Pupils plug an infrared lamp into a circuit board so that it points ahead of their robot. This part holds the lamp from behind and keeps its light from leaking back to a receiver nearby. Datum: the back of the lamp's flange; forward is positive.

- Lamp: flange 5.8 mm across and 1 thick, then a 5 mm body.
- Two 0.6 mm leads, 2.54 apart, run straight back and are bent down 12.9 behind the datum. They must not touch each other.
- A front shield, 7.3 mm outside, butts against this part at +3.
- Pushed together by hand, no glue, and it must not fall off when the robot bumps into things.
- Weighs on nothing but the lamp's own leads, so keep it light.
- 6,000 a year.

A small opaque tube, 6,000 a year, is a moulding job. Black PA6 stops the light if it is coloured with carbon black, as some black dyes let infrared through, and is tough enough for ribs that deform as the lamp goes in.

The tube is 14.5 mm long: 11.5 mm behind the flange, ending just before the leads bend, and 3 mm ahead of it to meet the shield. The mouth is 7.3 mm across like the shield, and the outside tapers by 0.6° toward the back so the part leaves its mould.

The flange drops into a 5.9 mm seat and stops on a shoulder. Six small ribs there grip it with 0.2 mm of interference on the diameter, so lamps of slightly different size still hold without glue. Each rib has a lead-in.

Behind the shoulder the bore narrows to 4.6 mm. The closed end is 1.2 mm thick, with two 1 mm holes, 2.54 mm apart, that pass one lead each and hold them in line. In a single slot only the leads' own stiffness would hold the 1.94 mm between them, and a careless bend could make them touch. The two holes leave a web of 1.54 mm between the leads.

The model, in CadQuery:

```python
"""Lamp holder.

Z = 0 is the outside of the closed end and Z points forward; the back of the lamp's flange lies at Z = 11.5.
"""

from math import radians, tan
import cadquery as cq

DRAFT = 1
CASE_DRAFT = 0.6
CRUSH_RIBS, CRUSH_RIB_D, CRUSH = 6, 0.6, 0.2  # ribs of the moulded press fits
TUBE_D = 7.3
HOLDER_L = 14.5
HOLDER_BORE, HOLDER_END, HOLDER_SEAT = 4.6, 1.2, 11.5
LEAD_HOLE_D, LEAD_PITCH = 1, 2.54  # a hole for each lead; the web between them keeps the leads apart
LAMP_PLAY = 0.1  # of the flange in its seat, on the diameter, between the crush ribs
LED_FLANGE_D = 5.8


def lean(height, angle=DRAFT):
    return abs(height) * tan(radians(angle))


def turned(points):
    """A solid of revolution about Z through (radius, z) corners."""
    return cq.Workplane("XZ").polyline(points).close().revolve(360, (0, 0, 0), (0, 1, 0))


def crush_ribs(d, mouth, root, in_bore=True):
    """Ribs along Z that grip a shaft or a seat of diameter d, each with a lead-in at the mouth."""
    r = CRUSH_RIB_D / 2
    rib = turned([(0, mouth), (r / 2, mouth), (r, mouth + (0.6 if root > mouth else -0.6)), (r, root), (0, root)]).val()
    circle = d / 2 + (r - CRUSH / 2) * (1 if in_bore else -1)
    return (
        cq.Workplane("XY")
        .polarArray(circle, 180 / CRUSH_RIBS, 360, CRUSH_RIBS, rotate=False)
        .eachpoint(lambda loc: rib.moved(loc))
    )


r, seat = TUBE_D / 2, (LED_FLANGE_D + LAMP_PLAY) / 2
profile = [(0, 0), (r - lean(HOLDER_L, CASE_DRAFT), 0), (r, HOLDER_L), (seat + 0.05, HOLDER_L), (seat, HOLDER_SEAT),
           (HOLDER_BORE / 2 + lean(HOLDER_SEAT, CASE_DRAFT), HOLDER_SEAT), (HOLDER_BORE / 2, HOLDER_END), (0, HOLDER_END)]
holder = turned(profile).faces("<Z").edges().fillet(0.4)
lead_holes = cq.Workplane("XY").rarray(LEAD_PITCH, 1, 2, 1).circle(LEAD_HOLE_D / 2).extrude(HOLDER_END)
holder = holder.cut(lead_holes).union(crush_ribs(LED_FLANGE_D, HOLDER_L - 0.3, HOLDER_SEAT - 0.1))

result = holder
```
